Closing the free end of a gantry's hollow arm, this piece carries the floating 696 bearing (15 mm outside, 5 mm wide) of the arm's drive screw, with a wave washer 1 mm high, and takes the end stop's blow. From the screw's axis, the arm's outline runs 38 mm left, 16 mm right, 67 mm down and 25 mm up; its M4 threads are 34 mm left and 12 mm right, at 63 mm down and 21 mm up, and two 4 mm dowel holes are 32.5 mm left, at 7 mm down and 13 mm up. An 8 mm buffer sits 10.5 mm left and 12 mm down and meets 3.7 kg at 0.6 m/s, yielding up to 4 mm. A cap with 11.5 mm of depth inside covers everything and is screwed on from below by two M3 screws, 25 mm left and 3 mm right of the axis and 3.5 mm in front of the arm's end; 200 a year.

The bearing must line up with a rail inside the arm, so position matters more than strength. Two pressed 4 mm dowels locate the plate, and the bearing seat is bored from the face that lies on the arm.

The plate is 53.2 × 91.2 mm, 0.4 mm inside the arm's outline all round so that the cap slips over. At 7 mm thick, with M4 heads of 4 mm, it takes 11 of the cap's 11.5 mm. The seat is 6 mm deep for bearing and washer, and leaves a 1 mm lip with a 13 mm opening.

The blow carries ½ × 3.7 × 0.6² = 0.67 J. Over 4 mm it peaks near 2 × 0.67 / 0.004 = 330 N. The plate spans 84 mm between its upper and lower screws, and the buffer sits 33 mm below the upper ones: 330 × 33 × 51 / 84 = 6600 N mm on a section of 53.2 × 7² / 6 = 434 mm³ gives about 15 MPa, which 6061-T6 takes easily.

Two M3 threads in the lower edge, at mid-thickness, hold the cap.

The model, in FreeCAD:

```python
"""Nose plate. The drive screw's axis runs along y at x = 11, z = 496; the arm's end lies at y = -321, and the front is toward -y."""

import FreeCAD as App
import Part
from FreeCAD import Vector

FORE = Vector(0, -1, 0)
UP = Vector(0, 0, 1)
PITCH = {3: 0.5, 4: 0.7, 5: 0.8, 6: 1, 6.35: 0.907, 10: 1, 16: 1.5, 20: 1.5}  # by thread diameter; 6.35 is 1/4-28
CLEAR = {3: 3.4, 4: 4.5, 5: 5.5, 6: 6.6}
DOWEL = 4
PRESS = -0.03
BEARING_D = 15
BEARING_W = 5
SHOULDER_D = 13
FLOAT_D, WAVE_H = 15.01, 1  # the far bearing slides in a seat 15 H7, against a wave washer
ARM_HALF, ARM_Y, ARM_Z = 27, (-321, 217), (429, 521)
ARM_PORTS = [(x, z) for x in (-ARM_HALF + 4, ARM_HALF - 4) for z in (ARM_Z[0] + 4, ARM_Z[1] - 4)]
Y_SCREW_X = 11
Y_SCREW_Z = 496
ARM_DOWELS = [(-21.5, 489), (-21.5, 509)]
NOSE_T = 7
NOSE_INSET = 0.4
CAP_SCREWS = (-14, 14)


def at_y(y, spots):
    return [Vector(x, y, z) for x, z in spots]


def holes(shape, spots, way, d, depth):
    for p in spots:
        shape = shape.cut(Part.makeCylinder(d / 2, depth, p, way))
    return shape


def lead_in(shape, spots, way, d, mouth):
    for p in spots:
        shape = shape.cut(Part.makeCone(mouth / 2, d / 2, (mouth - d) / 2, p, way))
    return shape


def tapped(shape, spots, way, d, depth):
    shape = holes(shape, spots, way, d, depth)
    return holes(shape, spots, way, round(d - PITCH[d], 1), depth + 2 * PITCH[d])


def bearing_seat(shape, at, way, depth):
    """Seat for a 696 bearing that floats; with a lead-in and a shoulder."""
    shape = holes(shape, [at], way, FLOAT_D, BEARING_W + WAVE_H)
    shape = holes(shape, [at], way, SHOULDER_D, depth)
    return lead_in(shape, [at], way, FLOAT_D, BEARING_D + 0.8)


plate = Part.makeBox(
    2 * (ARM_HALF - NOSE_INSET),
    NOSE_T,
    ARM_Z[1] - ARM_Z[0] - 2 * NOSE_INSET,
    Vector(-ARM_HALF + NOSE_INSET, ARM_Y[0] - NOSE_T, ARM_Z[0] + NOSE_INSET),
)
plate = plate.makeFillet(2.5, [e for e in plate.Edges if abs(e.Length - NOSE_T) < 1e-6])
plate = bearing_seat(plate, Vector(Y_SCREW_X, ARM_Y[0], Y_SCREW_Z), FORE, NOSE_T)
plate = holes(plate, at_y(ARM_Y[0], ARM_PORTS), FORE, CLEAR[4], NOSE_T)
plate = holes(plate, at_y(ARM_Y[0], ARM_DOWELS), FORE, DOWEL + PRESS, NOSE_T)
plate = tapped(plate, [Vector(x, ARM_Y[0] - NOSE_T / 2, ARM_Z[0] + NOSE_INSET) for x in CAP_SCREWS], UP, 3, 8)

result = plate.removeSplitter()
Part.show(result)
```
